Needed: the fixed frame of a robot vacuum's right drive wheel. It covers the tyre and holds arm, spring and switch. Datum: robot centre and floor; x to the right, y rearward.

- Tyre 70 × 16, centre (110, 6, 35), dropping up to 25 through a floor slot that starts at x 99.7, y −37 to 43.5.
- The arm, from x 119 outward, swings on a 4 mm pin along x at y −46, z 36. The pin's clip sits at x 102.
- The arm's motor, 24.4 across, reaches inward from x 119 to 82. As the wheel drops, its axis swings from y −41, z 57 to y −31, z 52, over the tower and onto the switch's lever.
- The arm's upper stop face: z 54.5, y 2 to 14.5. Ahead of it the arm rises to z 70.
- Spring hook at (133, 31, 56.2), pulling 13.5 N forward and 14 degrees upward.
- Switch 5.8 thick, outer face at x 97.2, with two 1.9 mm holes 6.5 apart along y about y −19.5, z 33.
- Chassis bosses at z 19.7 for 2.9 mm screws: (112, −58), (91, 5), (110, 52).
- Free room: x above 84 (above 87.4 beside the roller's bearing, y −52.5 to −35.5), z below 78 (below 75.5 as far out as x 101, under the lid's tray).
- 50,000 a year.

One moulding in glass-filled nylon holds pivot, stop and spring, so their places don't depend on assembly.

The hood clears the tyre by 1.5 mm on top, with 3.5 mm walls there, inside and behind. Its open front leans back 4 degrees, because the mould's halves shut on each other there. The outer wall ends at z 54.5 and serves as the arm's upper stop.

The pivot's tower is hollow to keep its walls even. Two of them, a little over 3 mm thick with 10 mm between them, hold the pin in 4.05 mm bores. A low wall ties tower and hood together.

The spring's eye stands on a bracket 3.4 mm thick that widens toward the hood: 13.1 N forward and 3.3 N upward, each × 10.8 mm, give about 4 + 2 = 6 MPa at its root. The switch sits on two pegs 7.3 mm long, which leave 1.5 mm for a push-on washer. Three feet, 2.5 mm thick, take the screws.

The part in build123d (millimetres):

```python
"""Right wheel housing. Here x points to the robot's left, so the part lies at minus x: it is drawn at plus x and mirrored at the end."""

import math
from build123d import *

SIDES = (1, -1)  # left, right
DRAFT, LEAD_IN = 0.6, 0.3
SHUT_OFF = 4  # lean of the faces at which the halves of a mould close on each other, degrees
WALL = 2.5
CORNER_R = 1.3
THIN_CORNER_R = 0.8
CLEAR_L = 3.2
BODY_R, HEIGHT = 163, 84
SPLIT_Z = 19.7  # top of the chassis bosses, on which the housing stands
STEM_D = 4
TYRE_R = 35
AXLE = (6, TYRE_R)
PIVOT = (-46, 36)
ARM_X = 119
ARM_STOP_Z = 54.5
TOWER_PLAY = 0.05
SLOT_X = (99.7, 121.5, 137.2)
SLOT_Y = (-37, 43.5)
HOUSING_SCREWS = ((112, -58), (91, 5), (110, 52))
TOWER_X = (102, 118.6)  # carries the pivot pin
SPRING_X = 133
SPRING_ANCHOR = (31, 56.2)
HOOK_HOLE = 1.5
SWITCH_PITCH = 6.5
SWITCH_T = 5.8
PEG_D, PEG_PROUD = 1.9, 1.5  # the switch sits on pegs
DROP_SWITCH = (-19.5, 33)  # the arm's motor comes down on its lever, and trips it at 22 of the wheel's 25 of drop


def tan(degrees):
    return math.tan(math.radians(degrees))


def step(start, length, angle):
    return start[0] + length * math.cos(math.radians(angle)), start[1] + length * math.sin(math.radians(angle))


def rect(x0, x1, y0, y1, corner=0):
    with BuildSketch() as sketch:
        with Locations(((x0 + x1) / 2, (y0 + y1) / 2)):
            Rectangle(abs(x1 - x0), abs(y1 - y0))
        if corner:
            fillet(sketch.vertices(), corner)
    return sketch.sketch


def centred(at, width, depth, corner=0):
    return rect(at[0] - width / 2, at[0] + width / 2, at[1] - depth / 2, at[1] + depth / 2, corner)


def discs(points, diameter):
    with BuildSketch() as sketch:
        with Locations(*points):
            Circle(diameter / 2)
    return sketch.sketch


def disc(diameter, at=(0, 0)):
    return discs([at], diameter)


def polygon(*points):
    clockwise = sum((b[0] - a[0]) * (b[1] + a[1]) for a, b in zip(points, points[1:] + points[:1])) > 0
    with BuildSketch() as sketch:
        Polygon(*(points[::-1] if clockwise else points), align=None)
    return sketch.sketch


def hull(*circles):
    """The outline round circles (centre, radius), which are listed anticlockwise."""
    ways = [math.degrees(math.atan2(b[1] - a[1], b[0] - a[0]) - math.acos((ra - rb) / math.dist(a, b))) for (a, ra), (b, rb) in zip(circles, circles[1:] + circles[:1])]
    with BuildSketch() as sketch:
        with BuildLine():
            for k, (at, radius) in enumerate(circles):
                CenterArc(at, radius, ways[k - 1], (ways[k] - ways[k - 1]) % 360)
                Line(step(at, radius, ways[k]), step(*circles[(k + 1) % len(circles)], ways[k]))
        make_face()
    return sketch.sketch


def prisms(outlines, z0, z1, draft=DRAFT, plane=Plane.XY):
    """Solids on outlines that lie at z0 of the plane and narrow by the draft on their way to z1."""
    solids = []
    for face in (face for outline in (outlines if isinstance(outlines, list) else [outlines]) for face in outline.faces()):
        solid = Solid.extrude(Pos(0, 0, z0) * face, (0, 0, z1 - z0))
        if draft:
            walls = [wall for wall in solid.faces() if abs(wall.normal_at().Z) < 1e-6]
            solid = solid.draft(walls, Plane((0, 0, z0), z_dir=(0, 0, z1 - z0)), draft)
        solids.append(plane * solid)
    return solids


def pad(outlines, z0, z1, draft=DRAFT, plane=Plane.XY):
    add(prisms(outlines, z0, z1, draft, plane))


def pocket(outlines, z0, z1, draft=DRAFT, plane=Plane.XY):
    add(prisms(outlines, z0, z1, draft, plane), mode=Mode.SUBTRACT)


def round_pocket(outlines, z0, z1, radius, draft=DRAFT):
    """A pocket whose floor z1 runs into its wall with a radius."""
    add([room.fillet(radius, at_height(room.edges(), z1)) for room in prisms(outlines, z0, z1, draft)], mode=Mode.SUBTRACT)


def turned(*profile, at=(0, 0)):
    """The solid that a profile of (radius, z) gives about an upright axis."""
    return Pos(*at) * Solid.revolve((Plane.XZ * polygon(*profile)).face(), 360, Axis.Z)


def bores(points, diameter, z0, z1, draft=DRAFT, plane=Plane.XY):
    """Cored holes of that diameter at their mouth z0, where they have a lead-in."""
    radius, way = diameter / 2, math.copysign(1, z1 - z0)
    profile = (0, z0), (radius + LEAD_IN, z0), (radius, z0 + way * LEAD_IN), (radius - (abs(z1 - z0) - LEAD_IN) * tan(draft), z1), (0, z1)
    add([plane * turned(*profile, at=at) for at in points], mode=Mode.SUBTRACT)


def pegs(points, diameter, z0, z1, plane=Plane.XY):
    """Pins without draft, with a lead-in at their tip z1."""
    radius, way = diameter / 2, math.copysign(1, z1 - z0)
    add([plane * turned((0, z0), (radius, z0), (radius, z1 - way * LEAD_IN), (radius - LEAD_IN, z1), (0, z1), at=at) for at in points])


def inside_corners(part):
    """The edges at which two faces meet in a sharp inside corner."""
    sides = {}
    for face in part.faces():
        for edge in face.edges():
            sides.setdefault(edge, []).append((face.normal_at(edge @ 0.5), edge % 0.5))
    return ShapeList(edge for edge, ((normal, along), *other) in sides.items() if other and normal.cross(other[0][0]).dot(along) < -0.5)


def at_height(edges, z):
    return edges.filter_by(lambda edge: abs(edge.center().Z - z) < 0.01)


def switch_pegs(at):
    return [(at[0] + way * SWITCH_PITCH / 2, at[1]) for way in SIDES]


HOUSING_X, HOUSING_TOP, HOUSING_ROOF, HOUSING_FRONT = (96.2, 122.2), 75, 71.5, -12
DROP_SEAT_X = HOUSING_X[0] + 1


def tower_room(out):
    return rect(TOWER_X[0] + 3.2 - out, TOWER_X[1] - 3.2 + out, PIVOT[0] - 3.6 - out, PIVOT[0] + 4.6 + out, CORNER_R)


def ahead_of_hood():
    """The open front of a wheel's hood leans back."""
    top = HOUSING_FRONT + (HEIGHT - SPLIT_Z) * tan(SHUT_OFF)
    return prisms(polygon((HOUSING_FRONT, SPLIT_Z), (top, HEIGHT), (-BODY_R, HEIGHT), (-BODY_R, SPLIT_Z)), -BODY_R, BODY_R, 0, Plane.YZ)[0]


side = -1

inner, outer = HOUSING_X
foot, rear = SPLIT_Z + WALL, SLOT_Y[1] + 3.5

def hood(x0, x1, y0, y1, top, radius):
    solid = prisms(rect(x0, x1, y0, y1), SPLIT_Z, top)[0]
    return solid.fillet(radius, [solid.edges().group_by(Axis.Z)[-1].sort_by(Axis.Y)[-1]])

with BuildPart() as housing:
    add(hood(inner, outer, HOUSING_FRONT, rear, HOUSING_TOP, 18))
    add(hood(SLOT_X[0], ARM_X + 0.6, HOUSING_FRONT - 5, SLOT_Y[1], HOUSING_ROOF, 14.5), mode=Mode.SUBTRACT)
    add(ahead_of_hood(), mode=Mode.SUBTRACT)
    fillet(inside_corners(housing.part), CORNER_R)
    # the outer wall ends on the arm, and is its upper stop
    pocket(rect(ARM_X - 1, outer + 2, HOUSING_FRONT - 5, SLOT_Y[1] - 0.5), ARM_STOP_Z, SPLIT_Z, -DRAFT)
    pocket(rect(ARM_X - 1.5, outer + 2, HOUSING_FRONT - 5, AXLE[0] - 4), HOUSING_TOP, ARM_STOP_Z - 1)
    # bracket with the eye for the spring
    eye_y, near, far = SPRING_ANCHOR[0], SPRING_X - WALL / 2, SPRING_X + WALL / 2
    bracket = polygon((outer - 1.5, eye_y - 1), (near, eye_y + 1.6), (near, eye_y - 2.1), (far, eye_y - 2.1), (far, eye_y + 5.4), (outer - 1.5, eye_y + 7.5))
    pad(bracket, ARM_STOP_Z, 2 * SPRING_ANCHOR[1] - ARM_STOP_Z, 0)
    pocket(disc(HOOK_HOLE, SPRING_ANCHOR), near, far, 0, Plane.YZ)
    # a low wall leads to the hollow tower of the pivot
    pad(rect(inner + 1.4, SLOT_X[0], PIVOT[0] + 6, HOUSING_FRONT + 2) + rect(inner + 1.4, TOWER_X[1], PIVOT[0] + 6, SLOT_Y[0] - 0.5), SPLIT_Z, PIVOT[1])
    pad(rect(*TOWER_X, PIVOT[0] - 6, PIVOT[0] + 6.5), SPLIT_Z, PIVOT[1] + 5)
    for (x, y), root in zip(HOUSING_SCREWS, ((112, PIVOT[0] - 2), (inner + 2, 5), (110, rear - 2))):
        pad(hull(((x, y), 4), (root, 4.1)) - rect(SLOT_X[0] - 0.4, outer, SLOT_Y[0], SLOT_Y[1] + 0.4), SPLIT_Z, foot, 0)
    bores(HOUSING_SCREWS, CLEAR_L, foot, SPLIT_Z, 0)
    round_pocket(tower_room(0), SPLIT_Z, PIVOT[1] + 3, THIN_CORNER_R)
    # a flat face for the arm, and a seat with pegs for the drop switch
    pad(disc(7.6, PIVOT), TOWER_X[1] - 1, ARM_X - 0.2, 0, Plane.YZ)
    pocket(disc(STEM_D + TOWER_PLAY, PIVOT), TOWER_X[0] - 1, ARM_X, 0, Plane.YZ)
    pad(centred(DROP_SWITCH, 11, 4), inner + 2, DROP_SEAT_X, 0, Plane.YZ)
    pegs(switch_pegs(DROP_SWITCH), PEG_D, DROP_SEAT_X, DROP_SEAT_X - SWITCH_T - PEG_PROUD, Plane.YZ)
    if side < 0:
        mirror(about=Plane.YZ, mode=Mode.REPLACE)

result = housing.part
```
